On a hand exoskeleton the wrist joint needs a guard on its thumb side, fixed to the forearm shell. Take the wrist pivot as datum. A metal lug carries the joint, with its near face 3.7 mm to the thumb side of the centreline. Two round bushes, 8 mm across, stand 4.7 mm out from it under the bolt heads, at the pivot and 15 mm behind it. The guard must take no part in that clamp or in the drive's load. The shell's front edge lies 2 mm ahead of the pivot and its top 13 mm below, rising 1.5° to the rear; its shoulder starts 3 mm to the thumb side of the centreline at that edge, runs outward by 1.5° to the rear, has 32 mm radius and offers two M3 threads, 4.5 and 20.5 mm behind the edge and 18° round. The hand's foot swings below the guard's front as the wrist is set between 18° and 33° upward; at 0° the foot's top would lie 8 mm below the pivot, from 14.5 to 37.5 mm ahead of it. We also want a spare M3 fixing point 9.5 mm ahead of the pivot and 32 mm above it. Twenty a year.

A flat guard that grows out of a curved saddle suits sintered PA12: no supports, no tool for twenty pieces. The plate is 4 mm thick and stands 0.3 mm off the lug, so it doesn't touch the joint.

Its two holes are 8.6 mm round 8 mm bushes. That leaves 0.3 mm all round, and the bushes stand 0.4 mm proud of the plate, so the bolts press on metal only and creep in the nylon can't loosen the wrist. The rear hole leaves just 0.9 mm of wall behind it, which is acceptable because nothing loads it.

The saddle follows the shell's 32 mm shoulder. It is 5 mm thick, 4.7 mm under the two sunk screw heads, and runs on as a 1.5 mm strip. The lower front edge slopes up, clear of the hand's foot. An ear on top takes the spare M3 screw. A raised boss with a pocket stands 6 mm out above the bolt heads.

The part in CadQuery (millimetres):

```python
"""Wrist bracket."""

import math
import cadquery as cq

WRIST_Z = 170  # the wrist pivot's height in the coordinates of SHELL_AT; the part's own origin is the pivot
M3_HOLE = 3.4
SHELL_AT, SHELL_RISE = (-2, 0, 157), 1.5
SHELL_LENGTH, SHELL_FLAT, SHELL_TAPER = 241, 3, 1.5
SHELL_R, SHELL_ANGLE = 32, 74
BRACKET_SCREWS, BRACKET_ANGLE = (4.5, 20.5), 18
WRIST_CLAMP, WRIST_EAR = (15, 0), (-9.5, 32)
BRACKET_Y = -8
BRACKET_T = 4
SADDLE_T, STRIP_T = 5, 1.5
WRIST_BOLTS = ((0, 0), WRIST_CLAMP)
BUSH_HOLE = 8.6


def round_bend(line, radius, angle):
    """On the outer face of a sheet, that far round a bend which starts at line; the flange runs toward -y."""
    return line * cq.Location((0, 0, -radius), (1, 0, 0), angle) * cq.Location((0, 0, radius))


def across(y):
    """A side view's workplane at y; it extrudes toward the thumb side."""
    return cq.Workplane("XZ", origin=(0, y, 0))


UNIT = cq.Location((0, 0, WRIST_Z))
SHELL = cq.Location(SHELL_AT, (0, 1, 0), -SHELL_RISE)
SHELL_IN_UNIT = UNIT.inverse * SHELL
SHOULDER = cq.Location((0, -SHELL_FLAT, 0), (0, 0, 1), -SHELL_TAPER)
AT_BRACKET = [round_bend(SHOULDER, SHELL_R, BRACKET_ANGLE) * cq.Location((x, 0, 0)) for x in BRACKET_SCREWS]


def outline(work, points):
    """A closed wire with straight sides; a third number rounds that corner."""
    spots = [cq.Vector(p[0], p[1]) for p in points]
    for k, p in enumerate(points):
        a, b = (spots[k - 1] - spots[k]).normalized(), (spots[(k + 1) % len(spots)] - spots[k]).normalized()
        r, half = p[2] if len(p) > 2 else 0, a.getAngle(b) / 2
        start, end = spots[k] + a * (r / math.tan(half)), spots[k] + b * (r / math.tan(half))
        work = work.lineTo(start.x, start.y) if k else work.moveTo(start.x, start.y)
        if r:
            middle = spots[k] + (a + b).normalized() * (r / math.sin(half) - r)
            work = work.threePointArc((middle.x, middle.y), (end.x, end.y))
    return work.close()


def polar(radius, angle, centre=(0, 0)):
    return centre[0] + radius * math.cos(math.radians(angle)), centre[1] + radius * math.sin(math.radians(angle))


def bore(place, d, start, end):
    """A cylinder along the z of a place."""
    return cq.Solid.makeCylinder(d / 2, end - start, cq.Vector(0, 0, start)).moved(place)


def pins_y(points, d, start, end):
    """Cylinders across the guard, from y = start to end."""
    return across(end).pushPoints(points).circle(d / 2).extrude(end - start)


def shell_form():
    """The solid that the shell's thumb side wraps: the pieces that sit on the shell are cut to it."""
    corner = SHELL_R * math.tan(math.radians(SHELL_ANGLE / 2))
    foot = polar(70, 180 + SHELL_ANGLE, (-corner, 0))
    form = outline(
        cq.Workplane("YZ", origin=(-25, 0, 0)),
        [(25, 0), (-corner, 0, SHELL_R), foot, (25, foot[1])],
    ).extrude(SHELL_LENGTH + 50)
    return form.val().moved(SHELL_IN_UNIT * SHOULDER)


def saddle(start, end, first, last, thickness):
    """A pad that lies on the shell's shoulder between two angles."""
    radius, angle = SHELL_R + thickness, last - first
    outer, inner = ([polar(r, 90 + angle * k / 2, (0, -radius)) for k in range(3)] for r in (radius, SHELL_R))
    pad = (
        cq.Workplane("YZ", origin=(start, 0, 0))
        .moveTo(*outer[0])
        .threePointArc(outer[1], outer[2])
        .lineTo(*inner[2])
        .threePointArc(inner[1], inner[0])
        .close()
        .extrude(end - start)
    )
    place = round_bend(SHOULDER, SHELL_R, first) * cq.Location((0, 0, thickness))
    return pad.val().moved(SHELL_IN_UNIT * place)


plate = outline(
    across(BRACKET_Y + BRACKET_T),
    [(-21, 6, 5), (0, -11), (0, -14), (26, -14), (10, 27.5, 9), (-2.5, 29, 2), (-6, 40, 3.5), (-16.5, 36.5, 3.5), (-14, 29.5, 1.5), (-21.5, 26.5, 5)],
).extrude(BRACKET_T)

rim = outline(across(BRACKET_Y), [(-20.8, 26, 6), (-20.3, -0.3, 6), (12.5, 10, 6), (8, 24.8, 6)])
rim = outline(rim, [(-15, 19.3, 2.5), (-14, 7, 2.5), (5.5, 13, 2), (5.5, 17.8, 2)]).extrude(6)

floor = outline(across(BRACKET_Y), [(-16, 20), (-15, 6), (-4, 9.5), (-6, 14, 1.5), (-3, 19)]).extrude(2.5)

bracket = (
    plate.union(rim)
    .faces("<Y")
    .edges()
    .fillet(1.2)
    .union(floor)
    .cut(shell_form())
    .union(saddle(0.5, 25.5, 3, 29, SADDLE_T))
    .union(saddle(25.5, 35, 3, 25, STRIP_T))
    .cut(pins_y(WRIST_BOLTS, BUSH_HOLE, BRACKET_Y, 5))
    .cut(pins_y([WRIST_EAR], M3_HOLE, BRACKET_Y - 1, 5))
)
for p in AT_BRACKET:
    bracket = bracket.cut(bore(SHELL_IN_UNIT * p, M3_HOLE, -1, SADDLE_T))
    bracket = bracket.cut(bore(SHELL_IN_UNIT * p, 6.2, SADDLE_T - 0.3, SADDLE_T + 1.6))

result = bracket
```
